Two of these carry cooling water to a furnace in vacuum. Together with a third leg they also hold the furnace off its mounting flange.

Distances are from the flange's vacuum face, positive toward the furnace:
- the front end enters a 4.1 mm socket whose floor is at +115.5 mm; the furnace's rear face is at +114 mm
- the tube passes through a 4.1 mm hole in the flange
- the rear end enters a 4.1 mm seat in a water pipe, with its floor at -14.5 mm

Requirements:
- 30 l/h of water at 4 bar, with vacuum outside
- 5 N across and 60 N along each tube when the furnace is held level, both ends fixed
- sag under 0.5 mm
- no joint between flange and furnace
- bake at 250 °C, drained
- 120 a year

One straight piece of 316L tube, sawn to 130 mm, reaches from the pipe's seat to the furnace's socket without a joint in vacuum. Stock 4 mm tube fits all three holes.

The wall is the real choice, because it trades stiffness against flow. At 0.7 mm the bore is 2.6 mm and 30 l/h runs at 1.6 m/s. The second moment is 10.3 mm⁴, so 5 N over the 114 mm span gives 5 × 114³ / (12 × 193,000 × 10.3) = 0.3 mm of sag.

Bending stress at the ends is 5 × 57 / 5.2 = 55 MPa. The 60 N along the tube adds 60 / 7.3 = 8 MPa. That is low for annealed 316L, which matters because the welds soften the ends.

The part in build123d (millimetres):

```python
"""Water tube. Its rear end is at z = 0, which is 14.5 mm behind the flange's vacuum face; +z points to the furnace."""

from build123d import *

FLANGE_T = 17.5
LEG_D = 4
LEG_WALL = 0.7
LEG_SOCKET = 1.5
STRUT_GAP = 4
SLEEVE_L = 35
SLEEVE_AT = 25
LEG_BORE = LEG_D - 2 * LEG_WALL
STRUT_AT = SLEEVE_AT + (SLEEVE_L + STRUT_GAP) / 2
PIPE_SOCKET = 6
PIPE_LAP = 3
PIPE_AT = PIPE_SOCKET - FLANGE_T
JACKET_AT = 114
WATER_TUBE_L, STRUT_L = [JACKET_AT + LEG_SOCKET - z for z in (PIPE_AT - PIPE_LAP, STRUT_AT)]
UP = (Align.CENTER, Align.CENTER, Align.MIN)
d = LEG_D
bore = LEG_BORE
length = WATER_TUBE_L

with BuildPart() as tube:
    Cylinder(d / 2, length, align=UP)
    if bore:
        Hole(bore / 2)

result = tube.part
```
